The rod pushes the piston of a sealant cartridge and is drawn back by hand. Measure rearward from the seat of the thrust disc, rod fully forward.

- The disc has a 6.2 mm hole and a 2.5 mm floor, and is held by an M6 locknut 7 mm high. Nothing may stand more than 10.5 mm ahead of the seat.
- Two fixed guides of 8.2 mm bore lie at 227 to 249 mm and 279 to 288 mm.
- Between them a plate with an 8.12 mm hole grips the rod by its edges and pushes with 1,500 N. Behind the guides a lever with an 8.4 mm hole grips it the same way. Both need a dry, hard surface.
- That lever's rear face, at 302 mm, must stop the rod's forward travel.
- The rod enters from behind. Two gloved fingers pull it back 221 mm.

Site use, 100,000 a year.

Fully forward, 227 mm of rod stands free under 1,500 N. At 8 mm diameter it buckles at about 8 kN; at 6 mm it would be 2.6 kN, thin cover for a piston that sits askew.

The gripping edges would chew soft steel, so I take 42CrMo4 bar and induction harden it from the ears to near the thread. It is left bare and unoiled, which keeps the surface dry, at the cost of rust protection.

The front end steps down to M6 over 10.5 mm. The shoulder left round the disc's hole carries the thrust at 75 MPa.

For the forward stop, two ears are pinched out of the bar with their front edges at 302 mm. They measure 10.4 mm across, so they cannot enter the 8.4 mm hole, and no extra piece is needed. The rear end is bent through 145° at 25.5 mm radius, with a 16.5 mm tail. That leaves 43 mm inside for two gloved fingers.

The part in CadQuery (millimetres):

```python
"""Rod, fully forward. x runs forward along its axis and z up; the thrust disc's seat is at x = 233.

Two ears are pinched out of the rod: they meet the lever's rear face and end the rod's forward travel.
"""

from math import cos, radians, sin, tan
import cadquery as cq

ROD_D = 8
ROD_CHAMFER = 0.5
ROD_SHOULDER, ROD_THREAD_D, ROD_THREAD_L = 233, 6, 10.5  # M6 end
HOOK_X, HOOK_R, HOOK_ANGLE, HOOK_TAIL = -87.5, 25.5, 145, 16.5
EAR_L, EAR_SPAN, EAR_T, DENT_DEPTH = 5.5, 10.4, 1.8, 1
NOSE, NOSE_R = (-68.3, 20.3), 1.5
LEVER_TILT = 6.5


def lever_x(z, depth=0):
    """Where the cocked lever's rear face, or a layer so deep in it, lies at height z."""
    return NOSE[0] + (NOSE_R + depth) / cos(radians(LEVER_TILT)) - (NOSE[1] - z) * tan(radians(LEVER_TILT))


def hook_point(angle):
    a = radians(angle)
    return HOOK_X - HOOK_R * sin(a), HOOK_R * (cos(a) - 1)


def rod_blank():
    path = (
        cq.Workplane("XZ")
        .moveTo(ROD_SHOULDER, 0)
        .lineTo(HOOK_X, 0)
        .threePointArc(hook_point(HOOK_ANGLE / 2), hook_point(HOOK_ANGLE))
        .polarLine(HOOK_TAIL, 180 + HOOK_ANGLE)
    )
    shoulder = cq.Workplane("YZ", origin=(ROD_SHOULDER, 0, 0))
    thread = shoulder.circle(ROD_THREAD_D / 2).extrude(ROD_THREAD_L)
    rod = cq.Workplane("YZ", origin=(ROD_SHOULDER, 0, 0)).circle(ROD_D / 2).sweep(path).union(thread)
    return rod.faces("<Z or >X").edges().chamfer(ROD_CHAMFER)


ears = lever_x(-EAR_T / 2) - EAR_L / 2
dent = cq.Workplane("XY").box(EAR_L, 2 * DENT_DEPTH, ROD_D).edges("|Z").fillet(0.8)
ear = cq.Workplane("XY").box(EAR_L, EAR_SPAN, EAR_T).edges("|Z").fillet(0.5)

result = (
    rod_blank()
    .cut(dent.translate((ears, ROD_D / 2, 0)))
    .cut(dent.translate((ears, -ROD_D / 2, 0)))
    .union(ear.translate((ears, 0, 0)))
)
```
